Please design the steel body that carries a servo rotor's magnets and closes their magnetic circuit. z = 0 is its front end; the magnets must face a stator from z = 0 to 55.

The shaft's seat is 45.05 across from z = 4 to 51, with a 50 collar in front of it. There are sixteen arc magnets, 33 wide, 26.9 long and 4.65 thick in the middle, with an inner radius of 45.15. They form two rows of eight, the rear row turned by 7.5 degrees against cogging. They are bonded with a 0.15 glue line, then banded. The stator's bore is 102.

Peak torque is 32 N m, speed 3000 rpm. The finished rotor is balanced by adding putty. Fixed screw heads end at z = -1.5. 3,000 a year.

The magnets' field turns with the core, so it needs no laminations. Solid C45, turned from hollow bar, gives bore and magnet seats in one chucking, true to each other.

The seat is 90 across, which leaves the 0.15 glue line under the magnets. A land 1 high and 1 wide parts the rows at mid-length. At each end a rim 2 high and 3 long is milled away except for eight lugs. They fit the magnets' sides with 0.1 of play, and the rear set is turned by 7.5 degrees. So pitch and skew need no jig, and torque has a stop besides the glue: 32 / 16 / 0.045 = 44 N per magnet. A small relief beside each lug clears the magnet's edge.

The 45 bore shrinks on with 0.05, which I estimate holds hundreds of N m. Recesses 72 across and 4 deep in both ends let the core meet the collar and take the putty.

The part in CadQuery (millimetres):

```python
"""Rotor core."""

from math import sqrt
import cadquery as cq

SHEET = 0.5
SHEETS = 110
STACK = SHEETS * SHEET
POLES, SKEW = 8, 7.5
CORE_D = 90
CORE_BORE = 45
CORE_RECESS_D = 72
CORE_RECESS = 4
MAGNET_W = 33
BOND = 0.15  # toughened epoxy with glass beads of this size, which bears the unlike growth of magnet and core
LUG_H, LUG_L, LUG_PLAY, LUG_RELIEF_D, LAND_W, LAND_H = 2, 3, 0.1, 3, 1, 1  # lugs at the core's ends set pitch and skew and take torque; a land parts the rows


def core_corners():
    """One end of the rotor core, from the rim to the bore; the recess takes the balancing putty."""
    r, recess, bore = CORE_D / 2 + LUG_H, CORE_RECESS_D / 2, CORE_BORE / 2
    return [(r, 0.3), (r - 0.3, 0), (recess, 0), (recess, CORE_RECESS), (bore + 1, CORE_RECESS), (bore, CORE_RECESS + 1)]


def magnet_bed():
    """The bed for one magnet between the lugs; a relief beside each lug clears the magnet's edge."""
    r, half = CORE_D / 2, (MAGNET_W + LUG_PLAY) / 2
    corner = sqrt((r + BOND) ** 2 - half**2) + 0.2
    y = half - LUG_RELIEF_D / 2
    reliefs = (
        cq.Workplane("XY")
        .pushPoints([(corner + LUG_H, -y), (corner + LUG_H, y)])
        .slot2D(LUG_H * 2 + LUG_RELIEF_D, LUG_RELIEF_D)
        .extrude(LUG_L)
    )
    return (
        cq.Workplane("XY")
        .center(corner + LUG_H * 2, 0)
        .rect(LUG_H * 4, 2 * half)
        .extrude(LUG_L)
        .cut(cq.Workplane("XY").circle(r).extrude(LUG_L))
        .union(reliefs)
    )


r, land = CORE_D / 2, (STACK - LAND_W) / 2
half = [(r + LAND_H, land), (r, land), (r, LUG_L), (r + LUG_H, LUG_L), *core_corners()]
core = (
    cq.Workplane("XZ")
    .polyline(half + [(x, STACK - z) for x, z in half[::-1]])
    .close()
    .revolve(360, (0, 0, 0), (0, 1, 0))
)

# the recesses' inner corners
core = (
    core.edges("%CIRCLE")
    .filter(lambda e: abs(e.radius() - CORE_RECESS_D / 2) < 0.01 and 1 < e.Center().z < STACK - 1)
    .fillet(1.5)
)

bed = magnet_bed()
for turn, z in ((0, 0), (SKEW, STACK - LUG_L)):
    for i in range(POLES):
        core = core.cut(bed.rotate((0, 0, 0), (0, 0, 1), turn + i * 360 / POLES).translate((0, 0, z)))

result = core
```
